A ferrofluidic shaft seal needs two rings that lead flux from a layer of magnets to a 48 mm toothed shaft, across a 0.1 mm gap. One design must serve both places: 400 a year.

Depths count from a shoulder in the housing. Behind it the bore is 80.02 mm, before it 70.02 mm. The front ring sits on the shoulder. Magnets and cage fill 16 to 21.2 mm; the rear ring follows, mirrored, to 37.2 mm. The shaft's teeth span 14.7 mm, centred in each ring.

Purge gas enters the smaller bore through a hole whose near edge is 8.4 mm before the shoulder. Behind the rear ring, a spacer of 72 mm bore runs 11.9 mm to a bearing.

Cooling water (6 bar, inhibited, under 25 ppm chloride) arrives through 4 mm holes in the large bore, at 8 and 29.2 mm. The front ring also holds 1.5 bar against an ammonia atmosphere. About 10 kN clamps the stack. The rear ring must be removable for overhaul.

The ring must carry flux and stand water and ammonia, so it is 430, a magnetic stainless steel. It is turned, then ground where it locates.

The bore of 48.2 mm gives the 0.1 mm gap. With 0.5 mm chamfers, 15 mm of it stays cylindrical and covers the 14.7 mm of teeth. Outside, 79.98 mm leaves 0.02 mm of play all round, so the gap stays even.

A channel 5 mm wide and 4 mm deep takes the water round the ring, between two O-ring grooves. Their 77 mm root squeezes a 2 mm cord by a quarter.

The vacuum seal sits apart, on a neck of 69.9 mm. Made for the smaller bore, its O-ring touches none of the water holes on its way in. The neck is 7 mm long and ends 1.4 mm short of the purge mouth. Its 60 mm bore stays 6 mm off the shaft, so the flux keeps to the teeth.

On the rear ring the same neck fits inside the spacer, and its groove takes a puller.

The part in CadQuery (millimetres):

```python
"""Pole ring."""

import cadquery as cq

SEAL_D, SEAL_GAP = 48, 0.1
POLE_D, POLE_L = 79.98, 16
POLE_NECK_D, POLE_NECK_BORE, POLE_NECK_L = 69.9, 60, 7  # the first pole's neck carries the vacuum seal, the second's takes a puller
NECK_GROOVE_D, NECK_GROOVE_Z = 67, -4.2
CHANNEL_D, CHANNEL_W = 72, 5
POLE_GROOVE_D, POLE_GROOVE_W, POLE_GROOVES = 77, 2.7, (2.8, POLE_L - 2.8)


def band(outside, bore, start, end):
    return cq.Workplane("XY", origin=(0, 0, start)).circle(outside / 2).circle(bore / 2).extrude(end - start)


POLE_BORE = SEAL_D + 2 * SEAL_GAP
NECK_GROOVE = (NECK_GROOVE_D, NECK_GROOVE_Z - POLE_GROOVE_W / 2, NECK_GROOVE_Z + POLE_GROOVE_W / 2)
POLE_CUTS = [(CHANNEL_D, (POLE_L - CHANNEL_W) / 2, (POLE_L + CHANNEL_W) / 2),
             *[(POLE_GROOVE_D, z - POLE_GROOVE_W / 2, z + POLE_GROOVE_W / 2) for z in POLE_GROOVES]]

neck = band(POLE_NECK_D, POLE_NECK_BORE, -POLE_NECK_L, 0).faces("<Z").edges().chamfer(0.5)
pole = band(POLE_D, POLE_BORE, 0, POLE_L).edges("%CIRCLE").chamfer(0.5).union(neck)
for root, start, end in (NECK_GROOVE, *POLE_CUTS):
    pole = pole.cut(band(POLE_D + 1, root, start, end))

result = pole
```
